The cord tensioner of a prosthetic hand slides into a dovetail from behind. This piece closes the way after it. Datum: the tensioner's rear face, at deck level; distances run rearward.

- The dovetail is 19 mm wide at the deck, 3 deep, with 60 degree flanks, and ends at 19 mm on an upright face 4 mm high.
- Up to 3.1 mm behind the datum, it is 1 mm wider on each side.
- The cords pull the tensioner forward, away from this piece. Only handling with slack cords, about 5 N, pushes it rearward.
- Fitted and removed by hand, repeatedly.
- Five screws, 4.1 mm above the deck, are turned from behind with a driver 5 mm thick, which must pass over it.
- It may reach 5 mm beyond the upright face.
- Twelve a year.

Since the cords never load it, a light snap is enough. Two outer prongs follow the dovetail's flanks, and their barbs spring 0.7 mm into the wider length. The prongs are about 2.7 mm thick on average and 17 mm long to the barb. They widen from 1.85 mm at the deck to 3.15 mm at the toe, which lies 1.8 mm from the neutral axis: 3 × 1.8 × 0.7/17² = 1.3 % strain, which PLA, yielding at about 2 %, springs back from.

The barbs' backs slope at 45 degrees, so a firm pull releases them. I estimate about 12 N before friction, to be tested. A middle tongue, 4.4 mm wide, stands behind the tensioner while the prongs flex.

A bar 25 mm wide and 3 mm thick joins all three and stops on the upright face. A rib for the fingernail rises 1.5 mm above the deck, 0.1 mm under a 5 mm driver on the middle screw.

It is printed flat and solid, so that the prongs bend along the layers.

CAD program (CadQuery, mm):

```python
"""Retention clip. Origin: on the deck, where it meets the tensioner block; X runs forward, so the clip lies at negative X. The outer prongs spring in to pass the dovetail."""

import math
import cadquery as cq

FIT = 0.15  # a side, round what slides
CUFF_TOP_REAR = -86  # the upright face; this and DOVETAIL_FRONT are measured from the wrist's axis
DOVETAIL_FRONT, DOVETAIL_W, DOVETAIL_H, DOVETAIL_ANGLE = -34, 19, 3, 60  # the tensioner's way, closed at the front
BLOCK_L = 33
CLIP_BAR, CLIP_BAR_W, PRONG_W, PUSHER_W = 3, 25, 2.7, 4.4
CLIP_BARB, CLIP_BARB_L, CLIP_RIB_H = 0.7, 2.2, 1.5  # the barbs' backs slope at 45 degrees and let go at about 12 N; the screwdriver passes over the rib
BLOCK_REAR = DOVETAIL_FRONT - BLOCK_L
CLIP_L = BLOCK_REAR - CUFF_TOP_REAR


def tan(degrees):
    return math.tan(math.radians(degrees))


def dovetail(x, play=FIT, wider=0):
    """The dovetail's section at x, with its mouth at z = 0. Play comes off the flanks and floor of what slides, and its toes are blunt."""
    neck, depth = DOVETAIL_W / 2 - play + wider, DOVETAIL_H - play
    flank = depth - 4 * play
    toe = neck + flank / tan(DOVETAIL_ANGLE)
    half = [(neck, 0), (toe, -flank), (toe, -depth)]
    points = [*reversed(half), *((-y, z) for y, z in half)]
    return cq.Wire.makePolygon([cq.Vector(x, y, z) for y, z in points], close=True)


floor, inner, barb = FIT - DOVETAIL_H, DOVETAIL_W / 2 + 0.7 - PRONG_W, CLIP_BARB + FIT
prongs = cq.Solid.makeLoft(
    [dovetail(-CLIP_L - 1), dovetail(-CLIP_BARB_L - barb), dovetail(-CLIP_BARB_L, wider=barb), dovetail(-0.1, wider=-0.2)],
    True,
)
bar = (
    cq.Workplane("XY", origin=(-CLIP_L - CLIP_BAR / 2 - 0.1, 0, floor))
    .rect(CLIP_BAR, CLIP_BAR_W)
    .extrude(-floor)
    .edges("|Z")
    .fillet(0.8)
)
gaps = (
    cq.Workplane("XY", origin=(0, 0, floor))
    .pushPoints([(0, side * (inner + PUSHER_W / 2) / 2) for side in (1, -1)])
    .rect(2 * CLIP_L, inner - PUSHER_W / 2)
    .extrude(-floor)
    .edges("|Z")
    .fillet(1)
)
# a rib for the fingernail
rib = cq.Workplane("XY").center(4 - CLIP_L, 0).slot2D(12, 3.4).extrude(CLIP_RIB_H)

result = (
    cq.Workplane(obj=prongs)
    .union(bar)
    .cut(gaps)
    .union(rib)
    .faces(">Z")
    .edges()
    .fillet(1)
)
```
